The left front wheel of a small robot steers about an upright pin, and this part joins pin, wheel axle and tie rod; its datum is where pin and axle lines cross, x outward, y back, z up. The pin has an M8 x 1 end, comes from above and seats at z = 18; the axle has an M8 end along x, seats at x = 11, and needs a washer and a 13 mm nut inboard, 10.8 mm long together; the tie rod's ball is centred on (−12, 40, −17), with its M4 screw running upward and outward at 45 degrees and its foot 6.5 mm from the centre. The tyre pushes up with 400 N at x = 43, the rod pulls or pushes with 1,050 N at worst, sloping at 48 degrees and, seen from above, running inboard and 23 degrees forward of the axle's line, the wheel turns from x = 12 outward, and 200 are needed a year. The pin's holder does not steer: it lies above z = 19 and, inboard of x = −10.2, reaches down to z = 10, while this part swings 30 degrees one way and 22 the other.

Three loads meet here within 50 mm, so I mill it in one piece: a leg for the axle, a bridge over it for the pin, and an arm to the rear for the tie rod. It is 42CrMo4, because only about 7 mm of M8 x 1 thread holds the pin.

The leg is 7 mm thick. At the axle hole the tyre's push gives 400 × 35.5 / ((24 − 8.2) × 7² / 6) = 110 MPa. The bridge's underside is at z = 9, which clears the nut's corners by 1.5 mm. The space below it is open inboard for a spanner.

The arm is 17 mm high and about 8 wide at its root. The rod's worst force has a level part of 700 N, which passes the middle of the root at 26 mm. It bends the arm there by some 93 MPa sideways and 33 up and down, and twists it by some 70. Its end is bevelled at 45 degrees, so that the ball's foot sits flat, with a blind M4 thread 8.5 mm deep.

The part in CadQuery (millimetres):

```python
"""Left knuckle."""

import math
import cadquery as cq

DOWN = (0, 0, -1)
CLEAR = {3: 3.4, 4: 4.5, 5: 5.5, 6: 6.6, 8: 8.2}  # clearance holes
LEAD_IN = 0.4


def sin(degrees):
    return math.sin(math.radians(degrees))


WHEEL_R = 65
AXLE_THREAD = 8
KNUCKLE_Z0, KNUCKLE_BRIDGE, KNUCKLE_Z1 = 55, 74, 83
KNUCKLE_LEG, KNUCKLE_HALF, KNUCKLE_NOSE = (4, 11), 12, 8.5
STEERING_ARM_X, STEERING_ARM_W, STEERING_ARM_Z = (-11, 5), 10, (48, 65)
KINGPIN_THREAD = 8
ARM_BALL = (-12, 40, 48)  # from the kingpin: outward, back; and its height
BALL_FOOT = 6.5
BALL_SCREW = 4
BALL_THREAD = 8.5
BALL_SEAT = BALL_FOOT * sin(45)


def rounded(corners):
    """An outline through (x, y, radius) corners."""
    points = [(x, y) for x, y, _ in corners]
    sketch = cq.Sketch().polygon(points + points[:1])
    for x, y, radius in corners:
        sketch = sketch.reset().vertices(cq.selectors.NearestToPointSelector((x, y, 0))).fillet(radius)
    return sketch.reset()


def turned(points, at, way):
    """A (radius, depth) section revolved about an axis that lies in the XZ plane's directions."""
    plane = cq.Plane(origin=at, xDir=(0, 1, 0), normal=(way[2], 0, -way[0]))
    return cq.Workplane(plane).polyline(points).close().revolve(360, (0, 0), (0, 1))


def tapped(at, way, d, depth):
    """A blind hole: the thread at its major diameter, then the tap drill and its point."""
    pitch = PITCH[d]
    core, bottom = (d - pitch) / 2, depth + 3 * pitch
    return turned([(0, 0), (d / 2, 0), (d / 2, depth), (core, depth), (core, bottom), (0, bottom + 0.6 * core)], at, way)


def lead_in(at, way, d):
    """The chamfer at a hole's mouth."""
    return turned([(0, 0), (d / 2 + LEAD_IN, 0), (d / 2 - LEAD_IN, 2 * LEAD_IN), (0, 2 * LEAD_IN)], at, way)


PITCH = {3: 0.5, 4: 0.7, 5: 0.8, 6: 1, 8: 1.25}


def knuckle_outline():
    (inner, outer), (x0, x1), y0, y1 = KNUCKLE_LEG, STEERING_ARM_X, ARM_BALL[1] - STEERING_ARM_W / 2, ARM_BALL[1] + STEERING_ARM_W / 2
    return rounded([
        (-KNUCKLE_NOSE, -KNUCKLE_NOSE + 1, 6), (inner - 1, -KNUCKLE_HALF, 3), (outer, -KNUCKLE_HALF, 1), (outer, KNUCKLE_HALF + 6, 10), (x1, y1, 2), (x0, y1, 1), (x0, y0, 1),
        (inner - 3, y0, 5.5), (inner - 1, KNUCKLE_HALF, 5.5), (-KNUCKLE_NOSE, KNUCKLE_NOSE - 1, 6),
    ])


def knuckle_ball_hole():
    return (ARM_BALL[0] + BALL_SEAT, ARM_BALL[1], ARM_BALL[2] + BALL_SEAT - WHEEL_R), (1, 0, 1)


KNUCKLE_STEP, KNUCKLE_SHOULDER = KNUCKLE_HALF + 4, KNUCKLE_HALF + 8  # behind the nut's room, and where the steering arm steps down
KNUCKLE_BEVEL = ARM_BALL[0] + ARM_BALL[2] + 2 * BALL_SEAT - STEERING_ARM_Z[0] - STEERING_ARM_X[0]

bottom, top, x0 = STEERING_ARM_Z[0] - WHEEL_R, KNUCKLE_Z1 - WHEEL_R, STEERING_ARM_X[0]

above_arm = cq.Workplane("XY").box(50, 50, 30, centered=(True, False, False)).translate((0, KNUCKLE_SHOULDER, STEERING_ARM_Z[1] - WHEEL_R))
below_legs = cq.Workplane("XY").box(50, 50, 30, centered=(True, False, False)).translate((0, KNUCKLE_HALF - 2 - 50, KNUCKLE_Z0 - WHEEL_R - 30))
nut_room = (
    cq.Workplane("XY", origin=(KNUCKLE_LEG[0] - 15, KNUCKLE_STEP - 20, bottom))
    .rect(30, 40)
    .extrude(KNUCKLE_BRIDGE - STEERING_ARM_Z[0])
    .edges("|Z")
    .fillet(5.5)
)
bevel = (
    cq.Workplane("XZ", origin=(0, ARM_BALL[1], 0))
    .polyline([(x0 - 1, bottom - 1), (x0 + KNUCKLE_BEVEL + 1, bottom - 1), (x0 - 1, bottom + KNUCKLE_BEVEL + 1)])
    .close()
    .extrude(STEERING_ARM_W, both=True)
)
axle_hole = cq.Workplane("YZ").circle(CLEAR[AXLE_THREAD] / 2).extrude(KNUCKLE_LEG[1], both=True)
kingpin_hole = cq.Workplane("XY").circle(KINGPIN_THREAD / 2).extrude(top)

result = (
    cq.Workplane("XY", origin=(0, 0, bottom))
    .placeSketch(knuckle_outline())
    .extrude(top - bottom)
    .cut(above_arm)
    .cut(below_legs)
    .cut(nut_room)
    .cut(bevel)
    .cut(axle_hole)
    .cut(kingpin_hole)
    .cut(lead_in((KNUCKLE_LEG[1], 0, 0), (-1, 0, 0), CLEAR[AXLE_THREAD]))
    .cut(lead_in((0, 0, top), DOWN, KINGPIN_THREAD))
    .cut(tapped(*knuckle_ball_hole(), BALL_SCREW, BALL_THREAD))
)
```
